Five hollow cold fingers, 12 mm across and 30 mm apart in a row, hang from this part of an ice maker, and it feeds them with refrigerant. In each finger a plate 0.6 mm thick must stand square across the flow, so that the refrigerant is forced down one side and up the other; a second row runs parallel 24 mm behind, a 6 mm pipe joins at each end, and these pipes need the space beyond 75 mm from the middle. Pressure reaches 12 bar when hot gas is let in to free the ice, all joints are brazed, drips fall into drinking ice, and the yearly number is 100,000.

Brazing, cold and pressure all point to copper tube. It is sawn to length, slit and drilled, and nickel plated once the fingers are brazed in, because its drips end up in the ice.

The tube is 16 mm across with a 1 mm wall. That is wide enough for a 12.1 mm hole to leave wall on both sides of a finger, and it keeps 8 mm of air to the row behind.

At 12 bar the wall carries 1.2 × 14 / 2 = 8.4 MPa. Between the holes only 17.9 mm of each 30 mm is left, which makes it 14 MPa, and soft copper takes that.

Opposite each hole a 0.7 mm slit runs down to the tube's axis. The plate drops in through it and is held square while it is brazed. At 146 mm long, the tube keeps 7 mm plain beyond the last holes for closing its ends.

The model, in CadQuery:

```python
"""Front header."""

import cadquery as cq

HEADER_D = 16
HEADER_WALL = 1
HEADER_HALF = 73
FINGER_D = 12
FINGER_PITCH = 30
FINGERS = [[(k - (n - 1) / 2) * FINGER_PITCH for k in range(n)] for n in (5, 4)]
DIVIDER_T = 0.6
SLIT = DIVIDER_T + 0.1

row = 0
places = [(x, 0) for x in FINGERS[row]]

# the tube's slit upper half, and its drilled lower half
upper = (
    cq.Workplane("XY")
    .moveTo(0, (HEADER_D - HEADER_WALL) / 2)
    .rect(2 * HEADER_HALF, HEADER_WALL)
    .revolve(180, (0, 0, 0), (1, 0, 0))
)
lower = upper.mirror("XY")

holes = cq.Workplane("XY").pushPoints(places).circle((FINGER_D + 0.1) / 2).extrude(-HEADER_D)

# a slit down to the axis keys each divider
slits = cq.Workplane("XY").pushPoints(places).rect(SLIT, 2 * HEADER_D).extrude(HEADER_D)

# the halves keep their seam at the axis plane
result = upper.union(lower, clean=False).cut(holes, clean=False).cut(slits, clean=False)
```
